Hoses climb a forklift's mast, turn over this pulley on the middle stage and run down to the inner one. All sizes are from the pin's axis and the middle between two cheek plates.

- Pin: fixed, 39.98 diameter. The cheeks stand 69 apart.
- Rising and falling strands are 205 apart, centre to centre.
- Three lines of 10 diameter lie at −22, −10 and +2, and a lift hose of 21 at +20.
- The lift hose may not be bent to less than 90 radius.
- A plate lies 118 above the axis.
- At each full lift 2,200 of hose runs over the pulley, at up to 200 mm/s, pulled only by the weight of the lines.
- No regular greasing; 300 a year.

The strands' spacing fixes the running radius at 102.5, which is kind enough to the lift hose. All four lines must have that same radius at their centres, or they would creep against each other. So the groove floors differ: 195 diameter for the small lines, 184 for the lift hose.

Loads are light and a full lift is only 3.4 turns, so a plain bore is enough. Acetal runs on the steel pin without a bush and does not chafe the hoses. The bore is 40.2, a play of 0.22.

The pulley is 68 wide, which leaves 0.5 to each cheek. Each groove is 4% wider than its line, and the thinnest wall between two is 1.6. The rim stands 4 over the lines' centres. It is turned from rod, with grooves and bore in one chucking so that they run true. The lift hose passes 5 under the plate above.

The model, in CadQuery:

```python
"""Mast hose pulley."""

import cadquery as cq

MAST_X = 1190
TIE_U = -290
BAND_T = 15
PITCH_R = 70
HOSE_D = 10
LIFT_HOSE_D = 21
PIN_D = 40
MAST_PULLEY_W = 68
PULLEY_U = -188
LANES, LANE_DS = (-22, -10, 2, 20, -33), (HOSE_D, HOSE_D, HOSE_D, LIFT_HOSE_D, 8)  # two hoses and a cable to the forks, the lift hose, the lamps' cable
CLAMP_H = 18
DEAD_X = MAST_X + TIE_U - BAND_T - CLAMP_H
LIVE_X = MAST_X + PULLEY_U + PITCH_R
MAST_PULLEY_R = (LIVE_X - DEAD_X) / 2


def rect(a0, a1, b0, b1):
    return [(a0, b0), (a1, b0), (a1, b1), (a0, b1)]


def turned(profile):
    """A body of revolution about z, from corners (diameter, z)."""
    return cq.Workplane("XZ").polyline([(d / 2, z) for d, z in profile]).close().revolve(360, (0, 0), (0, 1))


def ring(bore, d, z0, z1, edge=0.5):
    """The profile of a ring with broken edges."""
    return [(bore, z0 + edge), (bore + 2 * edge, z0), (d - 2 * edge, z0), (d, z0 + edge), (d, z1 - edge), (d - 2 * edge, z1), (bore + 2 * edge, z1), (bore, z1 - edge)]


r = MAST_PULLEY_R
width = MAST_PULLEY_W
lanes = 4

result = turned(ring(PIN_D + 0.2, 2 * r + 8, -width / 2, width / 2))
for z, d in zip(LANES[:lanes], LANE_DS):
    result = result.cut(turned(rect(2 * r - d, 3 * r, z - 0.52 * d, z + 0.52 * d)))
```
